Only one of two opposite drive wheels on a ceiling trolley has a motor; this shaft carries the drive under the beam to the other by two toothed belts. Everything is symmetrical about its middle. On each side a belt pulley, bore 10 mm with a keyway for a 3 mm key, lies from 38 to 66 mm, then a 2 mm spacer, then a 10 by 22 by 6 mm ball bearing from 68 to 74 mm. At peak the shaft passes 8.3 N m, and each belt pulls about 650 N at 56 mm from the middle, both the same way. It turns at up to 1,070 rpm, and the beam's underside is 18 mm above its axis.

Pulleys and bearings both want 10 mm, so the ends are turned to that size, with a light press fit for the bearings. Between them the shaft is 14 mm thick. The two steps, 76 mm apart, set the pulleys in line with their belts, and pulley, spacer and bearing then stack up against each step. The shaft ends flush with the bearings, at 148 mm overall.

Bending decides the material. Each belt pulls 15 mm inside its bearing: 650 × 15 = 9.8 N m. Beside the keyseat about 80 mm³ of section modulus is left, which makes 122 MPa at peak. It reverses with every turn, and the keyseat about doubles its effect: 2 × 122 = 244 MPa, close to the 250 MPa or so that machined C45 endures for good, and the torque adds 47 MPa of shear. That the peaks last under a second doesn't help: the belts are tensioned at rest so that their slack side stays tight at peak, 325 N a side, and the two sides together then pull 2 × 325 = 650 N at any load. C45 would be left without a margin, so the shaft is made of quenched and tempered 42CrMo4, which endures about 400 MPa.

The steps carry the same moment on a full section of 98 mm³, which makes 100 MPa. A sharp inner corner would more than treble that, and a crack would start there. So each corner has a radius of 0.4 mm, which brings it to 2.2 × 100 = 220 MPa, less than beside the keyseat. The pulleys' designer is asked for a chamfer of 0.5 mm at the inner end of each bore to clear the radius; a ring 1 mm wide is left to bear on the step.

The keyseats are 16 mm long and 1.8 mm deep. They lie on the same side of the shaft, so both pulleys' teeth keep the same angle. All ends are chamfered, because the bearings are pressed on over them.

The model, in FreeCAD:

```python
"""Cross shaft, of quenched and tempered 42CrMo4."""

import FreeCAD as App
import Part
from FreeCAD import Vector

WHEEL_Y = 15
WHEEL_W = 23
CHEEK_IN = 68
CROSS_D = 10
SPROCKET_Y = WHEEL_Y + WHEEL_W
JOURNAL_FIT = 0.01
BEARINGS = {"NUP203": (17, 40, 12), 6004: (20, 42, 12), 6800: (10, 19, 5), 6805: (25, 37, 7), 6813: (65, 85, 10), 6900: (10, 22, 6)}


def section(*corners):
    """Half the section (r, z) of a round piece."""
    points = [Vector(x, 0, z) for x, z in corners]
    return Part.Face(Part.makePolygon(points + points[:1]))


def rounded(length, width, x, z):
    """A round-ended slot across y and along z, centred on (x, 0, z)."""
    r = length / 2
    low, high = z - width / 2 + r, z + width / 2 - r
    a, b = Vector(x, -r, low), Vector(x, r, low)
    c, d = Vector(x, r, high), Vector(x, -r, high)
    return Part.Face(Part.Wire([
        Part.Arc(a, Vector(x, 0, low - r), b).toShape(),
        Part.LineSegment(b, c).toShape(),
        Part.Arc(c, Vector(x, 0, high + r), d).toShape(),
        Part.LineSegment(d, a).toShape(),
    ]))


def journal_r(number):
    """Radius of the shaft that a bearing is pressed on."""
    return (BEARINGS[number][0] + JOURNAL_FIT) / 2


KEY_L = 16
CROSS_KEY_Y = SPROCKET_Y + 6
CROSS_KEY_W = 3
CROSS_KEY_DEEP = 1.8
CROSS_ROOT_R = 0.4  # in the steps' inner corners; a chamfer of 0.5 in the pulleys' bores clears it

r, end = journal_r(6900), CHEEK_IN + 6
shaft = section(
    (0, -end), (r - 0.5, -end), (r, -end + 0.5),
    (r, -SPROCKET_Y), (7 - 0.5, -SPROCKET_Y), (7, -SPROCKET_Y + 0.5),
    (7, SPROCKET_Y - 0.5), (7 - 0.5, SPROCKET_Y), (r, SPROCKET_Y),
    (r, end - 0.5), (r - 0.5, end), (0, end),
).revolve(Vector(0, 0, 0), Vector(0, 0, 1), 360)
roots = [e for e in shaft.Edges if isinstance(e.Curve, Part.Circle) and abs(e.Curve.Radius - r) < 0.01 and abs(abs(e.Curve.Center.z) - SPROCKET_Y) < 0.01]
shaft = shaft.makeFillet(CROSS_ROOT_R, roots)
for s in (-1, 1):
    keyway = rounded(CROSS_KEY_W, KEY_L, CROSS_D / 2 - CROSS_KEY_DEEP, s * (CROSS_KEY_Y + KEY_L / 2))
    shaft = shaft.cut(keyway.extrude(Vector(r, 0, 0)))

result = shaft
Part.show(result)
```
